A drone's landing leg hangs at right angles below a horizontal frame tube, and this part joins the two, both 28 mm in diameter. Measured down from the frame tube's axis, the leg begins at 17 mm, has a 4 mm cross bolt at 35 mm, parallel to the one through the frame tube on its axis, and meets another fitting at 89 mm; the frame joint is permanent, but a bent leg must come out with hand tools. A hard landing sends 650 N up the leg with about 100 N m of bending about a level axis 30 degrees from the frame tube's, and 400 pieces are wanted a year.

Two joints with different lives call for two kinds of seat. The permanent one is a ring 34 mm long with a 28.3 mm bore, whose 0.3 mm of play is filled with epoxy. Up to 87 N m of the landing moment twists it, which gives about 2 MPa in the bond, and an M4 bolt backs it up. One plain 3 mm hole runs straight through both walls, level with the frame tube's axis and 9 mm from the bolt: with the bolt in and the ring's ends taped, the epoxy goes in on one side, comes out on the other and closes the hole itself. With two holes on one side of the ring, 18 mm apart, the epoxy could run from one to the other and leave the far side, 44 mm round, dry.

The leg's socket runs from 17 to 84 mm, using most of the room, since a long socket takes bending with less force at its ends. Its bore is 28.1 mm, and a 2.5 mm slit with two M3 screws draws it tight. The cross bolt at 35 mm keeps the leg from hanging by friction alone.

The part is milled from 6061-T6 in three set-ups and anodised. A 6.5 mm radius blends the screw lug into the socket.

CAD program (OpenSCAD, mm):

```openscad
// Leg tee, drawn upside down: z counts from the frame tube's axis down the leg.

$fn = 96;
eps = 0.01;

CLEAR = [[2, 2.2], [3, 3.4], [4, 4.5], [5, 5.5], [6, 6.6]];  // ISO 273 clearance holes
// play of a tube in a slit clamp, and in a seat that epoxy fills
TUBE_PLAY = 0.1;
BOND_PLAY = 0.3;
LEAD_IN = 0.4;
TUBE_D = 28;
SOCKET_D = 33;
RING_D = 34;
TUBE_BORE = TUBE_D + TUBE_PLAY;
TUBE_BOND = TUBE_D + BOND_PLAY;
RIB_R = 6.5;
TEE_FLOOR = 17;
LONG_TEE = 84;
TEE_EAR = 26;
TEE_EAR_HALF = 7;
TEE_PINCH = 21.5;
TEE_SLIT = 2.5;
TEE_BOLT = 35;
TEE_EPOXY = 9;

// A hole right through, along y.
module cross_hole(d, x, z) {
    translate([x, 0, z])
        rotate([90, 0, 0])
            cylinder(h = 120, d = d, center = true);
}

// A bore with a lead-in chamfer, down from its mouth at the origin.
module seat(d, depth) {
    translate([0, 0, -depth])
        cylinder(h = depth + eps, d = d);
    translate([0, 0, -2 * LEAD_IN])
        cylinder(h = 2 * LEAD_IN + eps, r1 = d / 2 - LEAD_IN, r2 = d / 2 + LEAD_IN + eps);
}

// Clearance on the +y side of a slit, thread on the other.
module pinch_holes(d, places) {
    for (p = places)
        translate([p[0], 0, p[1]]) {
            rotate([-90, 0, 0]) cylinder(h = 15, d = lookup(d, CLEAR));
            rotate([90, 0, 0]) cylinder(h = 15, d = d);
        }
}

function tee_pinches(length) = [[TEE_PINCH, length - 7], [TEE_PINCH, length - 19]];

module ring_profile() {
    circle(d = RING_D);
    translate([-RING_D / 2, 0])
        square([RING_D, TEE_FLOOR]);
}

module socket_profile() {
    offset(r = -RIB_R) offset(delta = RIB_R) {
        circle(d = SOCKET_D);
        offset(r = 1) offset(delta = -1)
            translate([0, -TEE_EAR_HALF])
                square([TEE_EAR, 2 * TEE_EAR_HALF]);
    }
}

module slit(length) {
    rotate([90, 0, 90])
        linear_extrude(TEE_EAR + eps)
            hull()
                for (side = [-1, 1])
                    translate([0, length + side * (56 - TEE_SLIT) / 2])
                        circle(d = TEE_SLIT);
}

// A bonded ring along x and a slit socket along z, each with a bolt through its tube.
module make_tee(length) {
    difference() {
        union() {
            rotate([90, 0, 90])
                linear_extrude(RING_D, center = true)
                    ring_profile();
            translate([0, 0, TEE_FLOOR])
                linear_extrude(length - TEE_FLOOR)
                    socket_profile();
        }
        translate([RING_D / 2, 0, 0])
            rotate([0, 90, 0])
                seat(TUBE_BOND, RING_D + eps);
        translate([0, 0, length])
            seat(TUBE_BORE, length - TEE_FLOOR);
        slit(length);
        pinch_holes(3, tee_pinches(length));
        for (z = [0, TEE_BOLT])
            cross_hole(lookup(4, CLEAR), 0, z);
    }
}

difference() {
    make_tee(LONG_TEE);
    cross_hole(3, TEE_EPOXY, 0);  // the epoxy goes in on one side and comes out on the other
}
```
